This part carries a drone's tilting camera, 18 g and 27 mm wide, which sweeps a 14 mm radius about its axis; measured from that axis at mid-width (x left, y rearward, z up), it hangs on four rubber dampers with 3 mm necks and 2 mm grooves at z −21 to −19, at x ±23.5, y −9.5 and x ±17.5, y 31. The tilt motor's face, with two M1.6 threads at z ±2.5, stands at x 14.3, a 3 mm pivot pin carries the right side, and both supports rise through a plate opening 35.2 mm wide, from y −4.4 to 14 and z −14.5 to −11. A lug on the camera, at x 12.1 to 16.5, y 0 to 3 and z 6 to 7.8 when level, must be stopped at 95° down and 75° up against 5 mN m; landings add 1.8 N, and 2,000 are made yearly.

Two arms on a flat base join all these points in one piece, moulded in glass-filled nylon for stiffness.

The base is 2 mm thick to fill the damper grooves, with four 3 mm holes, and is cut back between them to save weight. Two ribbed bars, 1.5 mm deep, stiffen its underside. The arms are 2.5 mm thick at the axis and about 2.8 mm at the foot, which gives the draft. Their inner faces leave 0.8 mm beside the camera, and outside they clear the plate opening by about 0.7 mm. Stress is small: 1.8 N × 19 mm on 14 mm³ is 2.4 MPa.

Both stops grow out of the left arm, where the lug passes. They take 5 N mm / 6.9 mm = 0.7 N. The front one overhangs, so a tongue of the lower mould half forms its underside. Two 1.8 mm screw holes and the 3 mm pivot hole are drilled across afterwards.

The part in FreeCAD (millimetres):

```python
"""Yoke. Z = 0 is the base's underside; the tilt axis lies at y = -62, z = 21."""

import math

import FreeCAD as App
import Part
from FreeCAD import Vector

M16_CLEAR = 1.8
DRAFT = math.tan(math.radians(1))
SIDES = (1, -1)
DAMPERS = [(s * x, y) for x, y in ((23.5, -71.5), (17.5, -31)) for s in SIDES]
DAMPER_NECK_D = 3
TILT_Y = -62
TILT_Z = 55.5
TILT_STOPS = (-95, 75)
STOP_OUT = 7.8
STOP_T = 3
YOKE_Z, YOKE_T, YOKE_IN, YOKE_OUT, TILT_SCREW_R = 34.5, 2, 14.3, 16.8, 2.5
YOKE_RIB_H, YOKE_RIBS, YOKE_RIB_ANGLE, YOKE_GATE_Y = 1.5, (14.5, -61.2), 52, -48
PIVOT_D = 3


def outline(corners, z=0):
    """A closed wire at height z through corners (u, v, radius)."""
    points = [Vector(u, v, z) for u, v, _ in corners]
    count = len(points)
    ends = []
    for k, (_, _, radius) in enumerate(corners):
        tip = points[k]
        come = (tip - points[k - 1]).normalize()
        go = (points[(k + 1) % count] - tip).normalize()
        turn = come.getAngle(go)
        reach, rise = radius * math.tan(turn / 2), radius * (1 / math.cos(turn / 2) - 1)
        ends.append((tip - come * reach, tip + (go - come).normalize() * rise, tip + go * reach))
    edges = []
    for (start, middle, end), following in zip(ends, ends[1:] + ends[:1]):
        if (end - start).Length > 1e-6:
            edges.append(Part.Arc(start, middle, end).toShape())
        if (following[0] - end).Length > 1e-6:
            edges.append(Part.LineSegment(end, following[0]).toShape())
    return Part.Wire(edges)


def oblong(u, width, height, radius):
    return [(u + a * width / 2, b * height / 2, radius) for a, b in ((1, -1), (1, 1), (-1, 1), (-1, -1))]


def drafted(u, width, height, radius, start, end):
    """A rounded block from start to end, where the draft has drawn it in."""
    inset = abs(end - start) * DRAFT
    return Part.makeLoft([
        outline(oblong(u, width, height, radius), start),
        outline(oblong(u, width - 2 * inset, height - 2 * inset, radius - inset), end),
    ], True, True)


def both_sides(half):
    return half + [(-x, y, r) for x, y, r in reversed(half)]


YOKE_AXIS = TILT_Z - YOKE_Z


def swung(pitch, up, back):
    """Where a point of the camera's side stands on the yoke, as a corner (y, z), when the camera looks up by pitch."""
    c, s = math.cos(math.radians(pitch)), math.sin(math.radians(pitch))
    return TILT_Y + up * s + back * c, YOKE_AXIS + up * c - back * s, 0


def yoke_arm(side, profile):
    """A side view, cut from between the arm's two drafted faces."""
    lean = YOKE_AXIS * DRAFT * 0.52
    section = [
        (YOKE_IN - 2 * lean, -YOKE_AXIS),
        (YOKE_OUT + 2 * lean, -YOKE_AXIS),
        (YOKE_OUT - lean, 2 * YOKE_AXIS),
        (YOKE_IN + lean, 2 * YOKE_AXIS),
    ]
    points = [Vector(side * x, TILT_Y - 12, z) for x, z in section]
    wall = Part.Face(Part.makePolygon(points + points[:1])).extrude(Vector(0, 24, 0))
    view = Part.Face(outline(profile)).extrude(Vector(0, 0, 40))
    # the profile's u, v run along y, z
    view.Placement = App.Placement(Vector(-20, 0, 0), App.Rotation(Vector(1, 1, 1), 120))
    return wall.common(view)


def yoke_skin():
    """The yoke before the room under its front stop is cored out from below."""
    (front_x, front_y), _, (rear_x, rear_y), _ = DAMPERS
    base = both_sides([(3.5, -41.5, 3), (rear_x + 0.5, rear_y + 5.6, 3.4), (rear_x + 5.4, rear_y + 0.2, 3.4), (12, -46, 4), (18.6, -54.5, 3), (18.8, -61.5, 3),
                       (front_x + 5.2, front_y - 0.5, 3.5), (front_x - 0.5, front_y - 5.4, 3.5), (5, -54, 4)])
    arm = [(TILT_Y - 3.6, YOKE_T, 0), (TILT_Y + 7, YOKE_T, 0), (TILT_Y + 3.2, YOKE_AXIS + 5.4, 2.8), (TILT_Y - 3.2, YOKE_AXIS + 5.4, 2.8)]
    down, up = TILT_STOPS
    front, rear = swung(down, STOP_OUT, 0), swung(up, STOP_OUT, STOP_T)
    stops = [(front[0] - 0.3, 0, 0), (TILT_Y, 0, 0), (rear[0] + 0.3, YOKE_T, 0), rear, swung(up, 0, STOP_T), swung(down, 0, 0), front]

    yoke = Part.Face(outline(base)).extrude(Vector(0, 0, YOKE_T))
    for part in [yoke_arm(1, stops), *(yoke_arm(s, arm) for s in SIDES)]:
        yoke = yoke.fuse(part).removeSplitter()
    for s in SIDES:
        rib = drafted(0, 20.6, 5, 1.5, 0, -YOKE_RIB_H)
        rib = rib.cut([drafted(6.5 * k, 5.4, 2.8, 0.6, -YOKE_RIB_H, 0) for k in (-1, 0, 1)])
        rib.Placement = App.Placement(Vector(s * YOKE_RIBS[0], YOKE_RIBS[1], 0), App.Rotation(Vector(0, 0, 1), -s * YOKE_RIB_ANGLE))
        yoke = yoke.fuse(rib).removeSplitter()
    gate = Part.makeCone(1.5, 1.5 - YOKE_RIB_H * DRAFT, YOKE_RIB_H, Vector(0, YOKE_GATE_Y, 0), Vector(0, 0, -1))
    yoke = yoke.fuse(gate).removeSplitter()
    return yoke.cut([Part.makeCylinder(DAMPER_NECK_D / 2, YOKE_T + 4, Vector(x, y, -2)) for x, y in DAMPERS])


def yoke_moulding():
    room = [(TILT_Y - 10, -3, 0), (TILT_Y - 3.15, -3, 0), (TILT_Y - 3.45, YOKE_AXIS - 5, 1), (TILT_Y - 10, YOKE_AXIS - 2, 0)]
    return yoke_skin().cut(yoke_arm(1, room)).removeSplitter()


YOKE_HOLES = [(1, TILT_SCREW_R, M16_CLEAR), (1, -TILT_SCREW_R, M16_CLEAR), (-1, 0, PIVOT_D)]  # side, height over the axis, diameter

yoke = yoke_moulding()
for x, z, diameter in YOKE_HOLES:
    yoke = yoke.cut(Part.makeCylinder(diameter / 2, 6, Vector(x * YOKE_OUT - 3, TILT_Y, YOKE_AXIS + z), Vector(1, 0, 0)))

result = yoke
Part.show(result)
```
